Design the upright that carries a survey receiver on a road robot; 200 are needed a year.

Heights are from the plate on which it stands.
- It slides into a reamed bore of 25.00, 73 deep, and is held by M5 set screws at 25 and 58.
- A mounting block must seat squarely at 120. The block is 16 thick and tapped 5/8-11 right through.
- On the block lies a 2 mm plate with a 17 mm hole, then the receiver, whose 5/8-11 thread is 15 deep. The same upright must hold both block and receiver.
- A side knock of 100 N acts at 161.
- Crews unscrew the receiver often, outdoors.

One turned piece does both jobs: a plain 24.96 shank, 120 long, and a 5/8-11 stud on top. The shank has 0.04 of clearance in the bore, and its foot has a 1 mm chamfer to find the way in.

The stud is 29 long. Block and plate use 18, so 11 enter the receiver and 4 remain before the bottom of its thread.

A relief 12.5 in diameter and 4 wide lies at the stud's foot. The thread can run out there, and the block seats flat on the shoulder. It is also the weakest section: 100 N × 41 mm over 192 mm³ is 21 MPa, light work for 6061-T6.

The part is turned between collet and centre, which keeps stud and shank in line. It is then hard-anodised all over, 25 µm thick, dyed black and sealed.

A powder coat would have to be masked from the thread, and bare aluminium galls and corrodes when a receiver is unscrewed often outdoors. The hard layer covers the thread too, and needs no masking. Half of it grows outward, 0.0125 on each face. That adds 0.025 to the shank, which is turned to 24.935 and finishes at 24.96. It adds 4 × 0.0125 = 0.05 to the thread's pitch diameter, so the thread is cut that much smaller first.

The model, in build123d:

```python
"""Mast pole."""

import math
from build123d import *

# Sizes are finished ones, with the hard-anodised layer on
SLIP = 0.04
POLE_D, POLE_L, STUD_L = 25, 120, 29
STUD_D = 15.875
STUD_RELIEF_D = 12.5
STUD_RELIEF_W = 4
CUT = Mode.SUBTRACT


def chamfered(points):
    """An outline whose corners (r, z, c) are broken by c."""
    out = []
    for k, point in enumerate(points):
        if len(point) == 2:
            out.append(point)
            continue
        for other in (points[k - 1], points[(k + 1) % len(points)]):
            share = point[2] / math.dist(point[:2], other[:2])
            out.append(tuple(a + (b - a) * share for a, b in zip(point[:2], other[:2])))
    return out


def outline(points, plane=Plane.XY):
    with BuildSketch(plane) as sketch:
        with BuildLine():
            Polyline(*points, close=True)
        make_face()
    return sketch.sketch


def turned(points, mode=Mode.ADD):
    revolve(outline(chamfered(points), Plane.XZ), Axis.Z, mode=mode)


def relief(root, d, low, high):
    turned([(root / 2, low), (d / 2, low), (d / 2, high), (root / 2, high)], CUT)


POLE_R = (POLE_D - SLIP) / 2
POLE_OUTLINE = [(0, 0), (POLE_R, 0, 1), (POLE_R, POLE_L, 0.5), (STUD_D / 2, POLE_L), (STUD_D / 2, POLE_L + STUD_L, 1.5), (0, POLE_L + STUD_L)]

with BuildPart() as pole:
    turned(POLE_OUTLINE)
    relief(STUD_RELIEF_D, STUD_D, POLE_L, POLE_L + STUD_RELIEF_W)

result = pole.part
```
